Job: one of four identical uprights in the tower that holds up a reception robot's head, arms and screens.

It stands between two horizontal 4 mm mild steel plates whose facing surfaces are 874 mm apart. The four uprights are on centres of 170 by 140 mm. The lower plate has a 7 mm vent hole under the middle of each. Flat 4 mm steel cross plates join neighbouring uprights and lie against their sides; I will set those plates to suit your width. The lowest cross plates start 373 mm up on the tower's flanks, and 368 mm up in front and behind.

When somebody shoves the robot at shoulder height with 100 N, one upright sees up to 330 N along its length and 25 N across it. Indoor air, wiped covers outside. There is room for 30 mm square. Quantity: 600 a year.

Flat plates have to lie against the sides, so a square tube is the natural section: it gives four flat faces to weld and is equally stiff both ways. S235 matches the plates and welds without preparation.

I take 25 × 25 × 1.2 mm. Its area is about 110 mm², so 330 N gives 3 MPa. Over the unbraced length, 25 N × 373/2 mm is 4.7 N m, and a section modulus of 820 mm³ makes that 6 MPa. Strength therefore doesn't set the wall. About 1.2 mm is as thin as I would MIG weld in series without burning through, and it keeps each post below 0.8 kg.

The post is sawn square at 874 mm and has no holes, so any end can go up and any face outward. All fixings go in the plates, where the laser cuts them anyway. It is powder coated after welding, with the whole tower. The plates close both ends of each post, so the 7 mm holes in the lower plate must stay open until then: they let out washing water, and hot air in the oven.

The part in FreeCAD (millimetres):

```python
"""Frame post."""

import FreeCAD as App
import Part
from FreeCAD import Vector

CHASSIS_T = 6  # the deck, on which the tower's lower plate lies
PLATE = 4  # the tower's plates
DECK_Z = 222
DECK_TOP = DECK_Z + CHASSIS_T
TUBE = 25
TUBE_WALL = 1.2
FOOT_TOP, TOP_Z = DECK_TOP + PLATE, 1106


def rounded_bar(width, radius, length):
    """Square bar centred on the z axis, with its long edges rounded."""
    bar = Part.makeBox(width, width, length, Vector(-width / 2, -width / 2, 0))
    long_edges = [e for e in bar.Edges if abs(e.CenterOfMass.z - length / 2) < 1e-6 and e.BoundBox.ZLength > length / 2]
    return bar.makeFillet(radius, long_edges)


length = TOP_Z - FOOT_TOP
outside = rounded_bar(TUBE, 2 * TUBE_WALL, length)
inside = rounded_bar(TUBE - 2 * TUBE_WALL, TUBE_WALL, length)
post = outside.cut(inside)

result = post
Part.show(result)
```
